The rear wheels of an 18.6 kg robot mower must pull it up wet grass banks of 35 degrees. Design their tyre. Datum: inner end of the wheel's drum; z outward.

- Drum: 91.2 mm across at most, 52 mm long. Six keys, 8.4 mm wide at z 0 and 9.4 at z 52, stand on a radius of 48.5 mm along its whole length.
- A flange 136 mm across closes the inner end. At the outer end the wheel's own edge, 113 mm across, stops the tyre at z 52 and runs on to a lip, 116 mm across, which stands out from z 59 to 63.
- The axle runs 82 mm above the ground; the body leaves a radius of 85 mm free.
- Torque: 5 N m rated, 12 peak. Blows of 206 N from kerbs.
- There is no other springing at this axle.
- Sun, mud and water all season.

Needed: 120,000 a year.

Grip on wet turf comes from edges that dig in, so the tread has bars and not a smooth band. Twelve bars start from each shoulder and stand 6 mm above the tread. They taper from 7.7 mm at the foot to 2.8 at the top, which lets them bite and shed soil. Thin ribs lie between them.

This tyre is also the axle's only spring. Eighteen pockets run in from the inner side and leave webs between hub and tread, 5.8 mm thick at the pockets' mouths and 6.7 at the bottom, with 8 mm of rubber over them. The band can then give over a kerb. The outer side stays closed against mud, about 11 mm thick, and on the inner side the flange covers all but the pockets' outermost corners.

Natural rubber is soft, tough and resists tearing. Sun and ozone crack it if it is unprotected, so the compound must contain carbon black, wax and an antiozonant, as car tyres do. It is pressed and cured in a mould whose tread comes from four segments. The keys pass through 9.4 mm holes; at peak each takes only 12 / 0.0485 / 6 = 41 N, so no glue is needed.

The model, in CadQuery:

```python
"""Tyre. Here z is 26 mm more than in the brief: the drum runs from z 26 to 78."""

import math
import cadquery as cq

REAR_R = 82
KEY_R = 48.5
DRUM_Z = (26, 78)
LUGS, TREAD_R, TYRE_Z = 12, 76, (20, 86)


def outline(corners):
    """A sketch through corners (x, y, radius)."""
    sketch = cq.Sketch().polygon([c[:2] for c in corners + corners[:1]])
    for x, y, r in (c for c in corners if c[2:]):
        sketch = sketch.reset().vertices(cq.NearestToPointSelector((x, y, 0))).fillet(r)
    return sketch.reset()


def around(body, count, start):
    """Copies of a body turned about z."""
    return cq.Workplane("XY").polarArray(0, start, 360, count).eachpoint(lambda loc: body.val().moved(loc))


low, high = TYRE_Z
middle = (low + high) / 2
tyre = (
    cq.Workplane("XZ")
    .placeSketch(outline([(45.7, DRUM_Z[0]), (68.5, DRUM_Z[0]), (69, low), (TREAD_R - 1, low, 5), (TREAD_R, middle - 8), (TREAD_R, middle + 8), (TREAD_R - 1, high, 8), (59, high), (58, DRUM_Z[1]), (45.7, DRUM_Z[1])]))
    .revolve(360, (0, 0, 0), (0, 1, 0))
)

wedge = (
    cq.Workplane("XY", origin=(0, 0, low))
    .polyline([(69, -6.7), (REAR_R + 1, -1), (REAR_R + 1, 1), (69, 6.7)])
    .close()
    .extrude(high - low)
)
rib = outline([(73, -0.9), (77, -0.7), (77, 0.7), (73, 0.9)])
for way, edge, start in ((1, high, 270), (-1, low, 279)):  # bars from each shoulder, thin ribs between them
    bar = (
        cq.Workplane("XZ")
        .placeSketch(outline([(70, edge - way), (79, edge - way, 2), (REAR_R, edge - 7 * way, 3), (REAR_R, middle + 2 * way, 2), (74, middle - 6 * way), (70, middle - 6 * way)]))
        .extrude(7, both=True)
        .intersect(wedge)
    )
    ribs = (
        cq.Workplane("XZ")
        .pushPoints([(0, edge - way * (7 + 3.6 * k)) for k in range(4)])
        .placeSketch(rib)
        .revolve(18, (0, 0, 0), (0, 1, 0))
    )
    tyre = tyre.union(around(bar, LUGS, start)).union(around(ribs, LUGS, start + 6))

# notches in the outer shoulder
flare = 2 * 2.7 * math.tan(math.radians(8))
notch = (
    cq.Workplane("XY", origin=(70, 0, high - 1.7))
    .rect(10, 2.4)
    .workplane(offset=2.7)
    .rect(10 + flare, 2.4 + flare)
    .loft(ruled=True)
)
for start in (9, 15, 21):
    tyre = tyre.cut(around(notch, LUGS, start))

keys = (
    cq.Workplane("XY", origin=(0, 0, DRUM_Z[0]))
    .polarArray(KEY_R, 0, 360, 6)
    .circle(9.4 / 2)
    .extrude(DRUM_Z[1] - DRUM_Z[0])
)
# pockets that let it give
pocket = (
    cq.Workplane("XY", origin=(62.5, 0, DRUM_Z[0]))
    .placeSketch(outline([(-5, -7.2, 2), (5.5, -9, 2), (5.5, 9, 2), (-5, 7.2, 2)]))
    .extrude(DRUM_Z[1] - 3 - DRUM_Z[0], taper=0.5)
)

result = tyre.cut(keys).cut(around(pocket, 18, 10))
```
